The drone stands on two skids of 28 mm tube, and each skid end needs a soft foot. The skid is straight, then bends upward on a 65 mm radius (to the tube's axis). Use the start of that bend as datum. The plane of the bent tube leans 13.5° from the vertical. The leg lengths put the tube's axis 21 mm above the ground.

While the arms are being folded the weight moves toward one end, so the foot must still touch the ground at least 60 mm beyond the start of the bend. In a bad landing one foot takes the whole craft, about 700 N. It meets wet asphalt, detergent and sun. The tube's ends are already closed off by the legs, so nothing can be threaded on lengthwise. 4,000 a year.

Since nothing can slide on from an end, the pad is open at the top and is pushed on from below. Its mouth is 25.5 mm wide for a 28 mm tube, so the rubber springs open and then closes over the tube. The bore is 28.06 mm and doesn't squeeze the tube, so the pad is also glued on; without glue it could creep along the skid. I mould it in EPDM, which stands detergent and sunlight.

The main body is 40 mm long and 42 mm in diameter, which leaves 7 mm of rubber under the tube. The underside is round, so it meets the ground at the same height although the hoop leans 13.5°.

From there a heel, 22 mm wide, runs on under the bend. It ends 66 mm beyond the bend's start, past the 60 mm asked for. Its top is hollowed to the 65 mm bend, so the rising tube bears on it as far as 54 mm beyond the bend's start. The last 12 mm is a free end of rubber, 28 mm deep: it touches the ground, but gives more under load.

CAD program (build123d, mm):

```python
"""Foot pad. Open at the top, so that it is pushed onto the skid; z runs along the skid, y up the hoop.
The origin is on the tube's axis, in the middle of the 40 mm body; the bend starts at z = 20.7."""

from math import radians, tan
from build123d import *

ARM_HEIGHT = 585
BEAM_H = 60
FRAME_BOTTOM = ARM_HEIGHT - BEAM_H / 2
LEG_D = 28
LEG_BEND = 65  # the tube bender's tightest radius
LEG_TOP, LEG_FOOT = (140, 250), (268, 346)  # at the frame's underside; at the skid's corner
FOOT_D, FOOT_L, FOOT_Y = 42, 40, 248
HEEL_W, HEEL_Y = 22, 335  # each pad runs on under the bend, so that the craft stands with any of its arms folded
Y = Vector(0, 1, 0)
Z = Vector(0, 0, 1)
CUT = Mode.SUBTRACT


def level(z):
    return Plane.XY.offset(z)


def rod(a, b, d, d_end=None):
    """A round bar from a to b, tapered if it has two diameters."""
    a, b = Vector(a), Vector(b)
    if d_end is None:
        return Solid.make_cylinder(d / 2, (b - a).length, Plane(a, z_dir=b - a))
    return Solid.make_cone(d / 2, d_end / 2, (b - a).length, Plane(a, z_dir=b - a))


def post(at, z0, z1, d, d_end=None):
    return rod((*at, z0), (*at, z1), d, d_end)


def brick(x0, x1, y0, y1, z0, z1):
    return Solid.make_box(x1 - x0, y1 - y0, z1 - z0, Plane((x0, y0, z0)))


LEG_HEAD = Vector(LEG_TOP[0], -LEG_TOP[1], FRAME_BOTTOM)  # the rear right leg
LEG_HEEL = Vector(LEG_FOOT[0], -LEG_FOOT[1], FOOT_D / 2)
LEG_WAY = (LEG_HEEL - LEG_HEAD).normalized()
HOOP_BEND = LEG_WAY.get_angle(Y)
HOOP_LEAD = LEG_BEND * tan(radians(HOOP_BEND / 2))
HEEL_END, SKID_END = HEEL_Y - FOOT_Y, LEG_FOOT[1] - HOOP_LEAD - FOOT_Y  # from the pad's middle

seat = LEG_D / 2 + 0.03
with BuildPart() as cradle:
    with BuildLine() as skid:
        Line((0, 0, -FOOT_L), (0, 0, SKID_END))
        TangentArc((0, 0, SKID_END), (0, LEG_BEND, SKID_END + LEG_BEND), tangent=Z)
    with BuildSketch(level(-FOOT_L)):
        Circle(seat)
        with Locations((0, FOOT_D / 2)):
            Rectangle(LEG_D - 2.5, FOOT_D)
    sweep(path=skid.line)
with BuildPart() as pad:
    add(post((0, 0), 0, HEEL_END, FOOT_D) & brick(-HEEL_W / 2, HEEL_W / 2, -FOOT_D, LEG_D / 4, 0, HEEL_END))
    add(post((0, 0), -FOOT_L / 2, FOOT_L / 2, FOOT_D))
    add(cradle.part, mode=CUT)

result = pad.part
```
